In a water bath, a level electrode must stay insulated from the earthed tank, and this bush holds it on the wet side of the end wall, 61 mm above the floor, in water up to 100 °C that may carry detergent or ethanol. From its wet face, the wall is 0.8 mm thick with an 8.3 mm hole; a silicone washer, 14 mm across with an 8 mm bore and 2 thick, lies on it and is to be squeezed to 1.6, and a 16 mm insulating collar lies flat against the outside. The electrode is an M4 screw with a 10 mm head, sealed under the head by a 4 x 1 mm O-ring squeezed by a quarter, and a spring washer outside keeps the stack tight; head and bush may reach 13 mm into the tank, where a loose tray passes, and 3,000 are needed a year.

The bush has to insulate, seal twice and set how far both seals are squeezed. PTFE insulates and withstands hot water and ethanol. It can't be injection moulded like ordinary plastics, but these plain steps turn from bar in one chucking. It creeps under load, which the spring washer in the stack takes up.

An 8 mm spigot passes through the wall and keeps the screw off the hole's edge with almost 2 mm of PTFE. It is 2.4 mm long, the 0.8 mm wall plus the washer at 1.6, so it lands on the outer collar just when the washer is squeezed by 20%. Tightening further can't crush the seal.

The 15 mm head covers the 14 mm washer. It is 7 mm high and holds the electrode's head 8.6 mm off the steel, a long way for a leftover film of water to bridge. A recess 6.5 mm across and 0.75 deep squeezes the 1 mm O-ring by a quarter. The bore is 4.1 mm for the M4 screw.

The model, in OpenSCAD:

```openscad
// Electrode bush. z = 0 is the underside of its head, 1.6 mm off the wall's wet face
// when the washer is squeezed; +z points into the water.

$fn = 96;

S = 0.8;
SEALED = 1.6;
PORT = 8;
BUSH_D = 15;
BUSH_H = 7;
BUSH_EDGE = 1;
BUSH_BORE = 4.1;
SPIGOT_L = SEALED + S;  // the spigot seats on the collar when the seal is squeezed
GROOVE_D = 6.5;  // for an O-ring 4 x 1 under the electrode's head
GROOVE_H = 0.75;
eps = 0.01;

module bush() {
    difference() {
        union() {
            rotate_extrude()
                polygon([
                    [0, 0],
                    [BUSH_D / 2, 0],
                    [BUSH_D / 2, BUSH_H - BUSH_EDGE],
                    [BUSH_D / 2 - BUSH_EDGE, BUSH_H],
                    [0, BUSH_H]
                ]);
            translate([0, 0, -SPIGOT_L])
                cylinder(d = PORT, h = SPIGOT_L + eps);
        }
        translate([0, 0, -SPIGOT_L - eps])
            cylinder(d = BUSH_BORE, h = SPIGOT_L + BUSH_H + 2 * eps);
        translate([0, 0, BUSH_H - GROOVE_H])
            cylinder(d = GROOVE_D, h = GROOVE_H + eps);
    }
}

bush();
```
